This rail holds the front ends of eight rollers, 71 mm apart, whose 11 mm hexagon axles bring up to 165 N each and 6 N m of motor torque; 200 are needed a year, for indoor use. From its middle, its roller-side face and its underside, the axles are 28 mm up, two posts stand below at ±115 mm, 15 ahead (M8), and at 20 ahead a cover plate is screwed on top, 68 up, at ±100 and ±265 (M5), load stops below at −168 and 239 (M5), and control boxes below at ±18 and ±92 (M4). Guide arms are bolted to the roller side at −71 and 142, 49 up (M5), three sensors look through at −280, −209 and 280, 57 up, with M3 screws 12 and 24 lower, leads pass at 0 and ±140, the cover's back is 39 ahead, and two sensor brackets are screwed onto the cover's top at ±179 and ±195, 30 ahead (M3).

Neighbours come from above, below and behind, so I fold a channel that opens away from the rollers: 3 mm stainless, laser cut, which needs no tool at 200 a year.

The web has eight hexagon holes, 11.2 mm across flats. They stop the axles turning, and 165 N on a 6.3 mm flat is under 9 N/mm². The flanges carry posts, stops, boxes and cover. Where a screw comes from outside, the hole takes a clinch nut, so nobody has to hold a nut inside the channel.

The lower flange is 39 mm deep and supports the cover's back. The upper one is 4.6 mm shorter, to clear the inside of the cover's bend. Above each post the top flange has a 9 mm hole, through which the key reaches the post's screw. Holes close to the bends are drilled after folding, which would distort them.

The part in CadQuery (millimetres):

```python
"""Front rail."""

import math

import cadquery as cq

FRAME_T = 3.04
CLEAR = {3: 3.4, 4: 4.5, 5: 5.5, 6: 6.6, 8: 9}  # ISO 273 clearance holes
CLINCH = {4: (5.4, 7.9, 2), 5: (6.4, 8.7, 2), 6: (8.7, 11, 4)}  # self-clinching nuts: hole, body, height
EDGE_BREAK = 0.3  # brushed onto the cut edges of the large sheet pieces
SIDES = (-1, 1)
PROFILE = 30
RISER_X = 115
PLATE_X, PLATE_Y, PLATE_Z = 292, (-232, 416), (320, 516)
RAIL_W, RAIL_Z = 42, (445, PLATE_Z[1] - FRAME_T)
PLATE_SCREW_X = (-265, -100, 100, 265)
FLANGE_LINE = 22
ROLLERS = 8
ROLLER_PITCH = 71
ROLLER_Z = 473
ROLLER_X = [ROLLER_PITCH * (k - (ROLLERS - 1) / 2) for k in range(ROLLERS)]
HEX_HOLE = 11.2
EYE_X = 187
EYE_BRACKET_W = 28
EYE_FOOT = 24
EYE_LEAD_X = 140
EYE_LEAD_HOLE = 10
EYE_Y = PLATE_Y[0] + 3 + EYE_FOOT
DRIVER_X, IO_X, BOX_SIZE, RAIL_PORT = -55, 55, (86, 30, 34), 14
STOP_X = (-213, 284)
STOP_INSET = 45
STOP_BEAM_X = [x - s * STOP_INSET for s, x in zip(SIDES, STOP_X)]
GAP_INSET = 4
GAP_Z = 502
GAP_WINDOW = 7
GAP_SCREW_DROP = (12, 24)
GAP_X = (GAP_INSET - STOP_X[1], STOP_X[0] + GAP_INSET, STOP_X[1] - GAP_INSET)
LANE_X = sum(STOP_X) / 2
LANE_ARMS = [k * 1.5 * ROLLER_PITCH for k in SIDES]
LANE_FIX_Z = 494

BOX_SCREW_X = [x + k * (BOX_SIZE[0] / 2 - 6) for x in (DRIVER_X, IO_X) for k in SIDES]
EYE_FOOT_Y = EYE_Y - EYE_FOOT + 9
GAP_SCREWS = [(x, GAP_Z - drop) for x in GAP_X for drop in GAP_SCREW_DROP]
LANE_ARM_X = [LANE_X + x for x in LANE_ARMS]


def roller_rail():
    """A channel whose web has its roller-side face on y = 0 and which opens toward -y; z counts from the ground, 445 below its underside."""
    low, high = RAIL_Z
    low_tip, high_tip = FRAME_T - RAIL_W, 2.5 * FRAME_T - RAIL_W
    return (
        cq.Workplane("YZ", origin=(-PLATE_X, 0, 0))
        .polyline([
            (low_tip, low),
            (0, low),
            (0, high),
            (high_tip, high),
            (high_tip, high - FRAME_T),
            (-FRAME_T, high - FRAME_T),
            (-FRAME_T, low + FRAME_T),
            (low_tip, low + FRAME_T),
        ])
        .close()
        .extrude(2 * PLATE_X)
        .edges("|X").edges(">>Y[-2]").fillet(FRAME_T)
        .edges("|X").edges(">>Y").fillet(2 * FRAME_T)
    )


def is_outline(edge):
    """True for the square edges round the outline of the sheet, not for those across its thickness or along its bends."""
    across = abs(edge.Length() - FRAME_T) < 0.001
    bend = edge.Length() > 2 * PLATE_X - 1 and edge.Center().y > -RAIL_W / 2
    return not across and not bend


line = FLANGE_LINE - RAIL_W

# notches for the tips of the sensor brackets' screws
notches = (
    cq.Workplane("XY", origin=(0, 0, RAIL_Z[1]))
    .pushPoints([(s * EYE_X, -RAIL_W) for s in SIDES])
    .rect(EYE_BRACKET_W, 2 * (EYE_FOOT_Y - PLATE_Y[0] + 4))
    .extrude(-FRAME_T)
    .edges("|Z").fillet(3)
)
rail = roller_rail().cut(notches).edges().filter(is_outline).chamfer(EDGE_BREAK)

# web
rail = (
    rail.copyWorkplane(cq.Workplane("XZ", origin=(0, -FRAME_T, 0)))
    .pushPoints([(x, ROLLER_Z) for x in ROLLER_X])
    .polygon(6, HEX_HOLE / math.cos(math.pi / 6))
    .cutBlind(-FRAME_T)
    .pushPoints([(x, LANE_FIX_Z) for x in LANE_ARM_X])
    .hole(CLEAR[5], FRAME_T)
    .pushPoints([(x, GAP_Z) for x in GAP_X])
    .hole(GAP_WINDOW, FRAME_T)
    .pushPoints(GAP_SCREWS)
    .hole(3, FRAME_T)
)

# upper flange
rail = (
    rail.copyWorkplane(cq.Workplane("XY", origin=(0, 0, RAIL_Z[1])))
    .pushPoints([(s * RISER_X, -PROFILE / 2) for s in SIDES])
    .hole(CLEAR[8], FRAME_T)
    .pushPoints([(x, line) for x in PLATE_SCREW_X])
    .hole(CLINCH[5][0], FRAME_T)
    .pushPoints([(s * EYE_LEAD_X, line) for s in SIDES])
    .hole(EYE_LEAD_HOLE, FRAME_T)
)

# lower flange
rail = (
    rail.copyWorkplane(cq.Workplane("XY", origin=(0, 0, RAIL_Z[0] + FRAME_T)))
    .pushPoints([(s * RISER_X, -PROFILE / 2) for s in SIDES])
    .hole(CLEAR[8], FRAME_T)
    .pushPoints([(x, line) for x in STOP_BEAM_X])
    .hole(CLINCH[5][0], FRAME_T)
    .pushPoints([(x, line) for x in BOX_SCREW_X])
    .hole(CLINCH[4][0], FRAME_T)
    .pushPoints([(k * EYE_LEAD_X, line) for k in (-1, 0, 1)])
    .hole(RAIL_PORT, FRAME_T)
)

result = rail
```
